Springs in a cylinder help a robot's shoulder to hold its arm. This is the cylinder's body. Measure along its axis from the trunnions, positive toward the rod.

- A piston with a 272 mm guide strip slides from -175 to +107 mm. The largest spring is 261 mm outside.
- The front lid, 272 mm across, lies from 272 to 292 mm and takes the springs' 24 kN for good.
- The rear lid has a 272 mm spigot, 6 mm long, ending at -179 mm. It comes off for service, on eight M6 screws on a 286 mm circle. While the rod is unpinned, this lid holds back the springs, with 9 to 12 kN. So it comes off only with the rod pinned to the arm, or with the piston held in a press.
- Two trunnion bosses, 92 mm across, carry the cylinder. Their inner ends lie 143 mm from its axis, and brackets stand at 182 mm on both sides.
- A lifting eye with a 30 mm collar sits on top at +66 mm.
- The bore must stay smooth and closed to dirt. Yearly need: 300.

Strength doesn't set the wall: 24 kN on 12,400 mm² of ring section is 2 MPa. The threads and boss seats do. I take cold-drawn S355 cylinder tube, which welds well, 300 mm outside, and saw it to 481 mm, from -185 to +296.

The finished bore is 272.4 mm, 0.4 mm over the guide strip. It is honed after bosses and eye are welded on, because welding draws the tube. The front lid follows: it needs the honed bore to enter, and its weld lies 185 mm beyond the piston's stroke.

The 13.8 mm wall takes the rear lid's M6 threads in its end, with at least 3.8 mm on each side. At 12 kN each of the eight screws holds 1.5 kN, which is 75 MPa on its 20.1 mm². Each boss stands in a flat seat 92.4 mm across and 7 mm deep, which places it for welding and leaves 6.8 mm over the bore. The eye gets a 32 mm flat, 1 mm deep. No hole reaches the bore.

At the front the tube runs 4 mm past the lid and leaves a corner for the weld.

The part in CadQuery (millimetres):

```python
"""Balancer barrel."""

import cadquery as cq

BARREL_D, BARREL_WALL, BARREL_Z = 300, 14, (-185, 296)
BARREL_BORE = BARREL_D - 2 * BARREL_WALL + 0.4  # honed after the bosses and the eye are welded on; nothing breaks into it
BOSS_D = 92
BOSS_Z = 143
EYEBOLT_AT = (BARREL_D / 2 - 1, 0, 66)
LID_CIRCLE = BARREL_D - BARREL_WALL

barrel = (
    cq.Workplane("XY", origin=(0, 0, BARREL_Z[0]))
    .circle(BARREL_D / 2)
    .circle(BARREL_BORE / 2)
    .extrude(BARREL_Z[1] - BARREL_Z[0])
)

# boss seats
boss_seat = (
    cq.Workplane("XZ", origin=(0, -BOSS_Z, 0))
    .circle((BOSS_D + 0.4) / 2)
    .extrude(BARREL_D / 2 - BOSS_Z + 1)
)
barrel = barrel.cut(boss_seat).cut(boss_seat.mirror("XZ"))

# eyebolt face
barrel = barrel.cut(cq.Workplane("YZ", origin=EYEBOLT_AT).circle(32 / 2).extrude(3))

# lid screws: M6, 14 deep, and the core hole goes on under the thread
lid_screw = (
    cq.Workplane("XZ")
    .polyline([(0, -0.5), (3, -0.5), (3, 14), (2.5, 14), (2.5, 18), (0, 19.5)])
    .close()
    .revolve(360, (0, 0, 0), (0, 1, 0))
    .val()
)
lid_screws = (
    cq.Workplane("XY", origin=(0, 0, BARREL_Z[0]))
    .polarArray(LID_CIRCLE / 2, 22.5, 360, 8)
    .eachpoint(lambda loc: lid_screw.moved(loc))
)
barrel = barrel.cut(lid_screws)

result = barrel
```
